Test tubes of 10 to 18 mm stand in the holes of a plastic plate and must stay upright when a light paddle leans on them. One spring per hole presses the tube into a 100° vee.
- Datum: the hole's centre, at the plate's top; x points away from the vee, z up, mm. The vee's flanks meet at x −12.
- The plate is 3 thick. Two slits, 10 apart across x, each 4.3 long, run from x 9.9 to 11.66.
- Behind them a rib, face at x 11.66, reaches down to z −12.
- A second plate lies below, top at z −33.
- The paddle pushes with 0.3 N, up to 112 above the plate.
- It goes in from below by hand and stays in for good, in salty spills.
- Ninety-five per instrument: 237,500 a year.

At 237,500 a year this has to be one stamped strip with no separate fixing. Stainless 301, 0.18 mm thick and 14 mm wide, gives a soft leaf with long travel. The strip must be rolled spring-hard, to a tensile strength of 1500 MPa: an 18 mm tube presses with up to 3.3 N, 25 mm below the heel, and 83 N mm on a section modulus of 0.076 mm³ is about 1100 MPa. Softer strip would stay bent.

In the vee, the far side of a 10 mm tube lies at x −0.5 and that of an 18 mm tube at x 8.7. The free leaf therefore slopes across the hole to about x −5.3, so even the thinnest tube bends it by 4.9 mm. It ends near z −26, clear of the lower plate, with its tip turned back so that tubes slide past.

Two tabs, 4 mm wide, are hemmed over to fill the slits. Small barbs on their inner edges bite the plastic. The leaf's heel leans on the rib.

I estimate a holding moment of 37 N mm on a 10 mm tube and 89 on an 18 mm one. The paddle needs 0.3 × 112 = 34, so even the thinnest tube stays upright. The leaf's 38° bend sees to that. With 32°, a 10 mm tube would bend the leaf by only 3.7 mm, and be held with 28 N mm instead of 28 × 4.9 / 3.7 = 37. That is 6 short: the tube would lean when pushed more than 28 / 0.3 = 93 above the plate. The price is a heel stressed to 1100 MPa by an 18 mm tube instead of 1000, which the spring-hard strip still bears.

CAD program (OpenSCAD, mm):

```openscad
// Tube spring. A leaf under each hole, free until a tube bends it. Its two hemmed tabs are barbed into the plate's slits; z = 0 is the plate's top.

$fn = 96;
eps = 0.01;

PLATE = 3;
LEAF = 0.18;
TAB_WIDTH = 4;
TAB_PITCH = 10;  // the tabs lie in the slits beside each hole
LEAF_X = 9.9;  // which leaves room for the rib behind them
LEAF_WIDTH = TAB_PITCH + TAB_WIDTH;
HEM_R = 4 * LEAF;
BARB = 0.35;  // height
BARB_Z = [-1, -2.1, -2.3];  // where it starts, peaks and ends
LEAF_LEGS = [[1.1, -180, HEM_R], [4.6, -18, 1], [8.5, -38, 1], [16, 75, 1], [1.5, 0, 0]];  // straight, bend, radius; the bend of 38 lets the leaf hold a 10 mm tube against the paddle
LEAF_START = [LEAF_X - 0.02 + LEAF / 2, -HEM_R - LEAF - LEAF_LEGS[0][0]];

function polar(radius, degrees) = radius * [cos(degrees), sin(degrees)];

function reversed(points) = [for (i = [len(points) - 1 : -1 : 0]) points[i]];

// Points along one face of the sheet, from the end of leg i's straight on; across is the face's distance to the left of the middle.
function face_points(here, heading, thickness, legs, across, i = 0) =
    i == len(legs) ? [] :
    let (
        bend = legs[i][1],
        end = here + polar(legs[i][0], heading),
        to_centre = (bend < 0 ? -1 : 1) * (legs[i][2] + thickness / 2),
        centre = end + polar(to_centre, heading + 90),
        steps = ceil(abs(bend) * $fn / 360)
    )
    concat(
        [for (k = [0 : steps]) centre + polar(across - to_centre, heading + 90 + bend * k / max(steps, 1))],
        face_points(centre - polar(to_centre, heading + 90 + bend), heading + bend, thickness, legs, across, i + 1)
    );

// Bent sheet seen on its edge. Each leg is a straight, then a bend to the left of that inside radius.
module folded(start, heading, thickness, legs) {
    function side(across) = concat(
        [start + polar(across, heading + 90)],
        face_points(start, heading, thickness, legs, across)
    );
    polygon(concat(side(thickness / 2), reversed(side(-thickness / 2))));
}

// The gap between the two tabs, with a barb on each.
module leaf_notch() {
    half = (TAB_PITCH - TAB_WIDTH) / 2;
    side = [
        [half, 1],
        [half, BARB_Z[0]],
        [half - BARB, BARB_Z[1]],
        [half, BARB_Z[2]],
        [half, -PLATE]
    ];
    polygon(concat(side, [for (p = reversed(side)) [-p.x, p.y]]));
}

module spring() {
    difference() {
        rotate([90, 0, 0])
            linear_extrude(LEAF_WIDTH, center = true)
                folded(LEAF_START, 90, LEAF, LEAF_LEGS);
        translate([LEAF_X + HEM_R, 0, 0])
            rotate([90, 0, 90])
                linear_extrude(2)
                    leaf_notch();
        translate([LEAF_X + HEM_R - 2, -(TAB_PITCH - TAB_WIDTH) / 2, -PLATE])
            cube([2 + eps, TAB_PITCH - TAB_WIDTH, 2 * PLATE]);
    }
}

spring();
```
